A drone's battery is strapped down on a flat aluminium tray. Design what lies between them, so that the pack neither slides nor chafes.

The pack is 62 x 190 mm underneath and weighs 1.4 kg. Its centre is the datum, with y along its length. The tray has three openings beneath it, each 32 mm in x and 44 mm in y, at y = -58, 0 and 58. Screw heads 5.7 mm across stand at x = ±38, y = ±60. A 36 mm strap runs lengthwise round pack and tray. A hard landing reaches 3 g. The piece stays on the tray when the pack is changed, in dew and dust. Keep it light; 40 a year.

Grip and a little give call for rubber, and EPDM stands weather. At 40 a year a flat piece is best laser cut from 2 mm sheet, with no tool to pay for, and stuck to the tray.

It measures 58 x 180 mm with 5 mm corners, so the pack overhangs it by 2 mm at each side and 5 mm at each end, and no edge is caught when a pack is put in. It stays about 6 mm clear of the screw heads.

Rubber over the tray's openings would support nothing, so I repeat the three 32 x 44 mm openings, which takes out about 40% of the weight. The strips that remain are 10 to 14 mm wide. At 3 g the pack presses with 41 N on some 6,300 mm², under 0.01 MPa, so thickness is no question of strength.

The part in CadQuery (millimetres):

```python
"""Battery pad."""

import cadquery as cq

WINDOW_R = 2.5
PAD_T = 2
BATTERY = (62, 190, 57)
TRAY_WINDOWS = ((0, -58, 32, 44), (0, 0, 32, 44), (0, 58, 32, 44))


def rounded_plate(x, y, length, width, radius):
    return (
        cq.Workplane("XY")
        .center(x, y)
        .rect(length, width)
        .extrude(PAD_T)
        .edges("|Z")
        .fillet(radius)
    )


pad = rounded_plate(0, 0, BATTERY[0] - 2 * 2, BATTERY[1] - 2 * 5, 5)

for x, y, length, width in TRAY_WINDOWS:
    radius = min(max(WINDOW_R, min(length, width) / 4), 8)
    pad = pad.cut(rounded_plate(x, y, length, width, radius))

result = pad
```
